This panel carries the electrics of a battery vehicle inside a closed plastic box with a filter fan. It is wired on the bench, then fitted as one; 20 a year.

Datum: box centre, x along its length. The box is 334 x 234 mm inside, with lid pillars filling the corners beyond x 155.5, y 105.5. Four bosses, tapped M4, stand 7 mm off the floor at (±147, ±96).

Modules, 1.1 kg in all, have 3 mm feet and come with M3 x 6 screws, two each. Centre and pitch along x: (48, 55) 82; (26, -54) 92; (55, 6) 64; (-11, 6) 48. Along y: (125, 45) 68; (-118, 45) 62; (-25, 55) 54; (118, -50) 58; (92, -50) 58; (-75, 45) 52; (-52, 50) 58; (142, -50) 64. A circuit board has four M3 on 92 x 68 about (-98, -50).

The board, the computer at (26, -54) and the motor driver at (48, 55) need air behind them.

A flat plate does this job, because everything screws on from one side. I use 3 mm aluminium 5052: an M3 x 6 screw has 3 mm left below a module's foot, which is six turns of thread in the plate, so no nuts are needed behind it. The laser cuts the outline, the windows and the 4.5 mm holes, and the M3 holes are then drilled and tapped.

The plate is 310 x 208 mm, which just clears the lid pillars at the corners. Four 4.5 mm holes match the bosses.

The bosses leave 7 mm of air behind the plate. Three windows let that air reach the warm parts: 76 x 56 mm behind the board, 70 x 70 mm behind the computer and 62 x 48 mm behind the motor driver. Each is smaller than its module's screw pattern, so the threads keep solid metal round them.

CAD program (FreeCAD, mm):

```python
"""Control panel."""

import math
import FreeCAD as App
import Part
from FreeCAD import Vector

PANEL, PANEL_T = (310, 208), 3
PANEL_WINDOWS = [((-98, -50), (76, 56)), ((26, -54), (70, 70)), ((48, 55), (62, 48))]  # let the air at the board, the computer and the wheel driver
PANEL_SCREWS = [(x * 147, y * 96) for x in (-1, 1) for y in (-1, 1)]
MODULES = {  # length, width, height, place and turn on the panel
    "Wheel driver": (90, 65, 24, (48, 55, 0)),
    "Vision computer": (100, 88, 35, (26, -54, 0)),
    "Contactor": (76, 36, 42, (125, 45, 90)),
    "Radio stop": (70, 40, 25, (-118, 45, 90)),
    "Converter": (62, 30, 20, (-25, 55, 90)),
    "Main fuse": (66, 20, 22, (118, -50, 90)),
    "Branch fuses": (72, 28, 22, (55, 6, 0)),
    "Return bar": (66, 16, 22, (92, -50, 90)),
    "Arm terminals": (60, 20, 22, (-75, 45, 90)),
    "Brake relay": (66, 18, 30, (-52, 50, 90)),
    "Brake chopper": (56, 28, 22, (-11, 6, 0)),
    "Braking resistor": (72, 21, 22, (142, -50, 90)),
}
MODULE_EAR = 8
MOTION_BOARD = (100, 76)
MOTION_BOARD_AT = (-98, -50)
BOARD_INSET = 4
THREADS = {3: (0.5, 5.5, 5.7, 1.65, 2.5, 3.4), 4: (0.7, 7, 7.6, 2.2, 3, 4.5), 5: (0.8, 8.5, 9.5, 2.75, 4, 5.5),
           6: (1, 10, 10.5, 3.3, 5, 6.6), 8: (1.25, 13, 14, 4.4, 6, 9)}
CLEAR = {d: row[5] for d, row in THREADS.items()}


def polar(radius, angle):
    return radius * math.cos(math.radians(angle)), radius * math.sin(math.radians(angle))


def ring_of(pcd, count, start=0):
    return [polar(pcd / 2, start + 360 * k / count) for k in range(count)]


def moved(points, by):
    return [(x + by[0], y + by[1]) for x, y in points]


def corners(length, width):
    return [(x * length / 2, y * width / 2) for x in (-1, 1) for y in (-1, 1)]


def board_holes(size, at=(0, 0)):
    return moved(corners(size[0] - 2 * BOARD_INSET, size[1] - 2 * BOARD_INSET), at)


MODULE_SCREWS = [p for length, _, _, (x, y, turn) in MODULES.values() for p in moved(ring_of(length - MODULE_EAR, 2, turn), (x, y))]


def rounded_plate(size, radius, at=(0, 0)):
    """Plate of the panel's thickness with round corners, centred at a point."""
    length, width = size
    plate = Part.makeBox(length, width, PANEL_T, Vector(at[0] - length / 2, at[1] - width / 2, 0))
    upright = [e for e in plate.Edges if e.BoundBox.ZLength > PANEL_T / 2]
    return plate.makeFillet(radius, upright)


def holes(points, d, top):
    """Holes down from the face at top, right through."""
    return [Part.makeCylinder(d / 2, 400, Vector(x, y, top), Vector(0, 0, -1)) for x, y in points]


PANEL_THREADS = MODULE_SCREWS + board_holes(MOTION_BOARD, MOTION_BOARD_AT)

panel = rounded_plate(PANEL, 4)
panel = panel.cut([rounded_plate(size, 6, at) for at, size in PANEL_WINDOWS])
panel = panel.cut(holes(PANEL_SCREWS, CLEAR[4], PANEL_T))
panel = panel.cut(holes(PANEL_THREADS, 3, PANEL_T))

result = panel
Part.show(result)
```
